Each end of a nine-tooth stator stack needs a part that keeps the coils off the iron and shapes them while a needle winds them; two a motor make 24,000 a year. From the stack's end face: the teeth are 6.2 mm wide and run from 18.3 to 28 mm from the axis, the bore is 33 mm and the housing's bore 68 mm, but only 67 mm beyond the stack's front end; beyond its rear end, screw tips reach in to 33.4 mm from the axis. Holes of 2.5 mm lie behind two teeth, on a 62 mm circle at 80° and 280°. Slot liners stand out 3 mm, and so do the wedges that are pushed in along the slots after winding, just under the tooth tips. The coils have 52 turns of 0.71 mm wire, and the needle needs a 2.4 mm lane between them. Sleeved wires of 1.4 mm must run round behind the coils at the front end; at the rear end, 2.4 × 7 mm splices must lie there and resist a pull on the three 1.3 mm leads, which arrive at 180°. Brackets begin 10.5 mm beyond the stack, or 9 mm inside a 38 mm circle.

The shape is all walls and rounded seats, so I mould it in PBT-GF30 of a V0 grade, which is stiff under winding tension and flame-retardant.

A 3 mm plate matches the liners' overhang. Over each tooth a rounded cap rises to 3.5 mm, so the wire bends over plastic and not over a steel edge. An outer wall, 14 mm wide and 9.2 mm high, and an inner cheek, 6.2 mm high, keep the turns from sliding off.

A 1 mm rim near the housing turns the space behind the walls into a trough. It is 2.6 mm wide behind the middle of each wall and under 2 mm at the wall's ends, so a 2.4 mm splice lies in it but can't be pulled past an end. The rim has a 7 mm gap, which lets the three leads in side by side and brings the rim round to the two wall ends beside it. A 12 mm gap leaves no rim opposite those ends: the trough is still 2.2 mm wide where such a rim stops, and a splice that its crimp has flattened by 0.2 mm can be pulled out there.

The two pegs sit at 80° either side of the same axis. Turned over, the part still fits its holes, so one mould serves both ends.

CAD program (FreeCAD, mm):

```python
"""End insulator."""

import math

import FreeCAD as App
import Part
from FreeCAD import Vector

CORE_DRAFT = 3
SLOTS = 9
STATOR_ID = 33
TOOTH_W, SLOT_MOUTH, SLOT_R = 6.2, 2.4, 0.7
SHOE_AT, YOKE_AT = 18.3, 28  # along a tooth, from the axis
PIN_CIRCLE = 62
PIN_ANGLES = (80, 280)
LINER_CUFF = 3
PLATE_D, PLATE_T = 66.2, LINER_CUFF  # end insulator
CAP_H, CAP_R = 3.5, 0.5
WALL_T, WALL_W, WALL_H = 1.4, 14, 9.2
GUARD_T, GUARD_H, GUARD_GAP = 1, 8, 7  # the rim that makes a trough of the room behind the walls, and its gap for the leads, narrow enough that the rim covers the wall ends beside it
CHEEK_T, CHEEK_W, CHEEK_H = 1, 9.6, 6.2
PEG_D, PEG_H = 2.3, 2.5
COIL_FROM = 19.6
HALF_SLOT = math.radians(180 / SLOTS)
Z_AXIS = Vector(0, 0, 1)


def polar(radius, angle):
    return radius * math.cos(math.radians(angle)), radius * math.sin(math.radians(angle))


def lean(depth, angle):
    return depth * math.tan(math.radians(angle))


PIN_HOLES = [polar(PIN_CIRCLE / 2, a) for a in PIN_ANGLES]


def polygon_face(points):
    return Part.Face(Part.makePolygon(points + points[:1]))


def half_section(points):
    """A closed outline of (radius, z), to be revolved about Z."""
    return polygon_face([Vector(r, 0, z) for r, z in points])


def around(shape, start_angle=0):
    """Copies of a shape, one for each slot or tooth."""
    return [shape.rotated(Vector(0, 0, 0), Z_AXIS, start_angle + i * 360 / SLOTS) for i in range(SLOTS)]


def beside_tooth(along, across, side):
    """A point given along and across one of the two teeth that bound the slot on +X."""
    return along * math.cos(HALF_SLOT) + across * math.sin(HALF_SLOT), side * (along * math.sin(HALF_SLOT) - across * math.cos(HALF_SLOT))


def slot_line(inset, lip):
    """The wall of the slot on +X, from under one tooth shoe round to under the other."""
    shoe, yoke, flank = SHOE_AT + inset, YOKE_AT - inset, TOOTH_W / 2 + inset
    half = [(shoe, TOOTH_W / 2 + lip), (shoe, flank), (yoke, flank)]
    return [beside_tooth(*p, 1) for p in half] + [(yoke / math.cos(HALF_SLOT), 0)] + [beside_tooth(*p, -1) for p in half[::-1]]


def slot_corners():
    """The slot on +X with its mouth, which opens into the bore."""
    lip = (SHOE_AT * math.sin(HALF_SLOT) - SLOT_MOUTH / 2) / math.cos(HALF_SLOT) - TOOTH_W / 2
    return [(STATOR_ID / 2 - 1, SLOT_MOUTH / 2), *slot_line(0, lip), (STATOR_ID / 2 - 1, -SLOT_MOUTH / 2)]


def slot_prism():
    """The slot on +X, through the plate."""
    slot = polygon_face([Vector(x, y, 0) for x, y in slot_corners()]).extrude(Vector(0, 0, PLATE_T))
    corners = [e for e in slot.Edges
               if e.BoundBox.ZLength > PLATE_T / 2 and abs(abs(e.CenterOfMass.y) - SLOT_MOUTH / 2) > 0.01]
    return slot.makeFillet(SLOT_R, corners)


def rounded_rectangle(x, z, length, width, radius):
    """A wire centred on (x, 0, z)."""
    a, b = length / 2 - radius, width / 2 - radius
    centres = [(x + a, b), (x - a, b), (x - a, -b), (x + a, -b)]
    arcs = [Part.makeCircle(radius, Vector(cx, cy, z), Z_AXIS, 90 * i, 90 * (i + 1)) for i, (cx, cy) in enumerate(centres)]
    edges = []
    for i, arc in enumerate(arcs):
        following = arcs[(i + 1) % 4]
        edges += [arc, Part.makeLine(arc.Vertexes[-1].Point, following.Vertexes[0].Point)]
    return Part.Wire(edges)


def upright(inner, outer, wide, high):
    """A drafted block that stands on the plate, across the tooth on +X."""
    middle, draft = (inner + outer) / 2, lean(high - PLATE_T, 0.6)
    foot = rounded_rectangle(middle, PLATE_T, outer - inner, wide, 0.3)
    top = rounded_rectangle(middle, high, outer - inner - 2 * draft, wide - 2 * draft, 0.3 - draft)
    return Part.makeLoft([foot, top], True, True)


def guard():
    """The rim between the wires' trough and the housing, open where the leads come in."""
    rim, slant = PLATE_D / 2, lean(GUARD_H - PLATE_T, 0.6)
    ring = half_section([(rim - GUARD_T, PLATE_T), (rim, PLATE_T), (rim - slant, GUARD_H), (rim - GUARD_T + slant, GUARD_H)])
    ring = ring.revolve(Vector(0, 0, 0), Z_AXIS, 360)
    x, low, high = -rim - GUARD_GAP / 2, GUARD_GAP / 2, GUARD_GAP / 2 + lean(GUARD_H, CORE_DRAFT)
    gap = polygon_face([
        Vector(x, -low, PLATE_T),
        Vector(x, low, PLATE_T),
        Vector(x, high, PLATE_T + GUARD_H),
        Vector(x, -high, PLATE_T + GUARD_H),
    ]).extrude(Vector(GUARD_GAP, 0, 0))
    return ring.cut(gap)


plate = Part.makeCylinder(PLATE_D / 2, PLATE_T)
plate = plate.cut(Part.makeCylinder(STATOR_ID / 2 + 0.3, PLATE_T))
plate = plate.cut(around(slot_prism(), 180 / SLOTS))

# the coil is wound over this
cap_w = TOOTH_W - 0.2
tooth = Part.makeBox(YOKE_AT - SHOE_AT + CHEEK_T, cap_w, CAP_H, Vector(SHOE_AT - CHEEK_T / 2, -cap_w / 2, 0))
tooth = tooth.makeFillet(CAP_R - 0.1, [e for e in tooth.Edges
                                       if e.CenterOfMass.z > CAP_H - 0.01 and abs(e.CenterOfMass.y) > cap_w / 2 - 0.01])
parts = around(tooth)

# Wall and cheek, and the cheek's nose, which holds the wire off the wedge's way
for inner, outer, wide, high in ((YOKE_AT + 0.1, YOKE_AT + 0.1 + WALL_T, WALL_W, WALL_H), (SHOE_AT - CHEEK_T + 0.1, SHOE_AT, CHEEK_W, CHEEK_H),
                                 (SHOE_AT - CHEEK_T / 2 - 0.1, COIL_FROM - 0.1, TOOTH_W - 1.2, CHEEK_H)):
    parts += around(upright(inner, outer, wide, high))

parts.append(guard())
for x, y in PIN_HOLES:
    parts.append(Part.makeCone(PEG_D / 2 - 0.1, PEG_D / 2, PEG_H, Vector(x, y, -PEG_H)))

result = plate.multiFuse(parts).removeSplitter()
Part.show(result)
```
